This gear turns the hollow input shaft of a robot's waist reducer. Datum: the upper face of the shaft's collar, z = 0, on the shaft axis.

- Shaft: 60 mm diameter. Its collar is 67 mm across. A 6 × 6 × 14 key lies from z = 2 to 16 and stands 2.5 mm out of the shaft.
- Above: a ball bearing 60 × 78 × 10 starts at z = 18. Its inner ring is 70.2 mm across and must be held off the collar by your part.
- Mate: a hardened pinion of 27 teeth, module 1.5, 20°, on an axis 96 mm away. Its teeth reach from z = −1 to 17.
- Room: a bore of 162 mm with its ceiling at z = 18.

Peak torque is 38 N·m, reversing, at up to 575 rpm, in grease. Lash shows at the paint gun, so keep it small. 300 a year.

Centres of 96 mm at module 1.5 call for 128 teeth in all, so this gear has 101. That shares no factor with 27, so every tooth meets every other and wear spreads evenly.

The tooth force is 38 / 0.0758 = 500 N, which is light. The hard pinion and constant reversing ask for hard flanks, hence 16MnCr5, hobbed, case-hardened and ground. Each tooth space is 0.08 mm wider than nominal, for running clearance.

The teeth are 16 mm wide, inside the pinion's 18, so 1 mm of height error either way costs no contact. The tip diameter is 154.5 mm, 3.75 mm clear of the room's wall.

A 70 mm hub rises 2 mm above the teeth to z = 18. It meets only the bearing's inner ring and keeps the toothed disc off the outer ring and the ceiling. The keyway is broached right through the 60 mm bore.

The part in CadQuery (millimetres):

```python
"""Centre gear."""

import math
import cadquery as cq

LEAD_IN = 0.5
KEYWAY = {3: (1.8, 1.4), 5: (3, 2.3), 6: (3.5, 2.8)}  # DIN 6885: depth in the shaft, in the hub
MODULE = 1.5
WHEEL_TEETH = 101
BACKLASH = 0.08
GEAR_Z, GEAR_W, GEAR_ROOM, GEAR_BORE = 30, 16, (162, 48), 60


def polar(r, angle):
    return r * math.cos(math.radians(angle)), r * math.sin(math.radians(angle))


def turned(profile):
    """A profile of (radius, height) revolved about the z axis."""
    return cq.Workplane("XZ").polyline(profile).close().revolve(360, (0, 0), (0, 1))


def tooth_gaps(teeth, width):
    """The gaps of an involute spur gear that has a tooth on +x."""
    pitch_r, angle = MODULE * teeth / 2, math.radians(20)
    base_r, root_r, out_r = pitch_r * math.cos(angle), pitch_r - 1.25 * MODULE, pitch_r + 1.1 * MODULE
    involute = lambda a: math.tan(a) - a
    half = lambda r: math.degrees((math.pi * MODULE / 2 + BACKLASH) / 2 / pitch_r - involute(angle) + involute(math.acos(min(base_r / r, 1))))
    radii = [root_r, (root_r + out_r) / 2, out_r]
    left, right = ([polar(r, side * half(r)) for r in radii] for side in (1, -1))
    gap = (
        cq.Workplane("XY")
        .moveTo(*right[0])
        .threePointArc(right[1], right[2])
        .lineTo(*left[2])
        .threePointArc(left[1], left[0])
        .close()
        .extrude(width)
        .val()
    )
    return cq.Workplane("XY").polarArray(0, 180 / teeth, 360, teeth).eachpoint(lambda loc: gap.moved(loc))


def keyway(bore, key, z0, z1):
    """The slot in a hub, toward +x."""
    return cq.Workplane("XY", origin=(0, 0, z0)).box(bore / 2 + KEYWAY[key][1], key, z1 - z0, centered=(False, True, False))


def bored(bore, z0, z1):
    """The bore that closes a profile, from z1 back to z0, with a lead-in at both ends."""
    return [(bore / 2 + LEAD_IN, z1), (bore / 2, z1 - LEAD_IN), (bore / 2, z0 + LEAD_IN), (bore / 2 + LEAD_IN, z0)]


def centre_gear_profile(bore=GEAR_BORE):
    tip, top = MODULE * (WHEEL_TEETH + 2) / 2, GEAR_ROOM[1] - GEAR_Z
    return [(tip - 0.5, 0), (tip, 0.5), (tip, GEAR_W - 0.5), (tip - 0.5, GEAR_W), (35, GEAR_W), (35, top), *bored(bore, 0, top)]


result = (
    turned(centre_gear_profile())
    .cut(tooth_gaps(WHEEL_TEETH, GEAR_W))
    .cut(keyway(GEAR_BORE, 6, 0, GEAR_ROOM[1] - GEAR_Z))
)
```
